Design the lower shell of a robot's head, 200 a year, for indoor use and curious hands. The datum is the nodding axis on the head's centre line, y to the rear, z up. The shell hangs from a 3 mm plate with its underside at z 24 and 3.2 mm holes at (±68, ±68). The neck below is a ball of 65.5 mm radius about the datum; the head nods ±15° over it, and no finger may enter the gap. A display of 165 x 100 mm, centred at z 82, looks forward through a tinted visor bonded behind the shell. A helmet 302 mm across comes down to z 87 at the sides and back, and must hide the upper edge; in front of y -62 the helmet's own edge rises, through z 114 at y -108, to about z 125 over the middle of the face. Ear lights of 76 mm sit at x ±134, z 52, facing outward and 16° down; their 4.2 x 3.2 mm plugs enter 30 mm below the ears' centres. A hand can drag on it with about 40 N before the head yields.

Bosses, an even wall and a face opening in a bowl call for moulding, here in ABS with a 2.5 mm wall, painted white. The bowl is 270 mm across at z 83. There its side flares by 1.5° as draft, up to a rim at z 110, 23 mm up inside the helmet at the sides and back. A rim at z 93 would be hidden there, but not beside the face opening: seen from the front, the helmet's edge would pass up to 13 mm above its ends. At z 110 the ends stand 5 mm up behind that edge.

The mouth at the bottom is 132 mm wide. Its inner edge then lies 68 mm from the nodding axis, 2.5 mm off the ball, and nodding doesn't change that radius.

The face opening starts at z 30, just under the display, 210 mm wide, and widens upward. Its sides are bevelled by 20°, because a straight cut through the curved wall would end in a feather edge. Four bosses rise to z 24 with cored holes for thread-forming screws from above. Two 6 mm holes, drilled after moulding, pass the ears' plugs.

The part in FreeCAD (millimetres):

```python
"""Chin."""

import math
import FreeCAD as App
import Part
from FreeCAD import Vector

WALL, DRAFT = 2.5, 1.5
CHIN_RING, CHIN_Z, CHIN_R = 25, 83, 110  # the chin is an arc of CHIN_R about this point, turned round z
CHIN_RIM, CHIN_MOUTH = 110, 66  # the rim's ends, beside the face opening, stand up behind the helmet's edge
VISOR_Z0 = 30
VISOR_Z1 = 136
VISOR_HALF = 105
VISOR_TAPER = 9
VISOR_CORNER = 20
VISOR_EDGE_Y, VISOR_BEVEL = -72, 20  # the opening has its width at this depth; its sides are bevelled, so that the chin ends in no feather edge
EAR_TILT = 16
EAR_OUT = 113
EAR_LEAD = (0, -30)
LEAD_HOLE = 6
CARRIER_Z = 24
CHIN_SCREWS = 68


def tan(degrees):
    return math.tan(math.radians(degrees))


def polar(r, *degrees):
    return [(r * math.cos(math.radians(a)), r * math.sin(math.radians(a))) for a in degrees]


def corners(x, y):
    return [(i * x, j * y) for i in (-1, 1) for j in (-1, 1)]


def chin_body(wall=0, past=0):
    r, top = CHIN_R - wall, CHIN_RIM + past
    edge, middle, bottom = [Vector(0, CHIN_RING + u, CHIN_Z + v) for u, v in polar(r, -DRAFT, -45, -90)]
    arc = Part.Arc(edge, middle, bottom).toShape()
    lines = Part.makePolygon([
        bottom,
        Vector(0, 0, CHIN_Z - r),
        Vector(0, 0, top),
        Vector(0, edge.y + (top - edge.z) * tan(DRAFT), top),
        edge,
    ])
    profile = Part.Face(Part.Wire([arc] + lines.Edges))
    return profile.revolve(Vector(0, 0, 0), Vector(0, 0, 1), 360)


def visor_notch():
    """The opening of the face, which widens toward the front."""
    low, high, sections = VISOR_Z0, VISOR_Z1 + 10, []
    for y in (-40, -150):
        half = VISOR_HALF + (VISOR_EDGE_Y - y) * tan(VISOR_BEVEL)
        wide = half + (high - low) * tan(VISOR_TAPER)
        x = half - VISOR_CORNER * tan((90 - VISOR_TAPER) / 2)
        arc = polar(VISOR_CORNER, -90, -(90 + VISOR_TAPER) / 2, -VISOR_TAPER)
        right = [Vector(x + u, y, low + VISOR_CORNER + v) for u, v in arc] + [Vector(wide, y, high)]
        left = [Vector(-p.x, p.y, p.z) for p in right]
        sections.append(Part.Wire([
            Part.LineSegment(left[0], right[0]).toShape(),
            Part.Arc(right[0], right[1], right[2]).toShape(),
            Part.LineSegment(right[2], right[3]).toShape(),
            Part.LineSegment(right[3], left[3]).toShape(),
            Part.LineSegment(left[3], left[2]).toShape(),
            Part.Arc(left[2], left[1], left[0]).toShape(),
        ]))
    return Part.makeLoft(sections, True, True)


def ear_lead(side):
    out = Vector(side, 0, -tan(EAR_TILT)).normalize()
    along = Vector(0, side, 0)
    up = out.cross(along)
    start = Vector(side * CHIN_RING, 0, CHIN_Z) + out * EAR_OUT + along * EAR_LEAD[0] + up * EAR_LEAD[1]
    return Part.makeCylinder(LEAD_HOLE / 2, 14, start, out * -1)


def boss(at, d, z0, z1):
    """A screw boss with its draft: d across at the free end z0."""
    grow = abs(z1 - z0) * tan(1)
    return Part.makeCone(d / 2, d / 2 + grow, abs(z1 - z0), Vector(*at, z0), Vector(0, 0, z1 - z0))


def pilot(at, z0, z1):
    """The cored hole for a 2.9 mm thread-forming screw, open at z0."""
    return Part.makeCone(1.2, 1, abs(z1 - z0), Vector(*at, z0), Vector(0, 0, z1 - z0))


def chin_blank():
    """The chin as moulded."""
    chin = chin_body().cut(chin_body(WALL, 1))
    within = chin_body(WALL / 2)
    for at in corners(CHIN_SCREWS, CHIN_SCREWS):
        chin = chin.fuse(boss(at, 6.4, CARRIER_Z, -10).common(within))
        chin = chin.cut(pilot(at, CARRIER_Z, 5))
    chin = chin.cut(visor_notch())
    return chin.cut(Part.makeCylinder(CHIN_MOUTH, 400, Vector(0, 0, -200)))


chin = chin_blank()
for side in (-1, 1):  # for the lead of each ear light
    chin = chin.cut(ear_lead(side))

result = chin.removeSplitter()
Part.show(result)
```
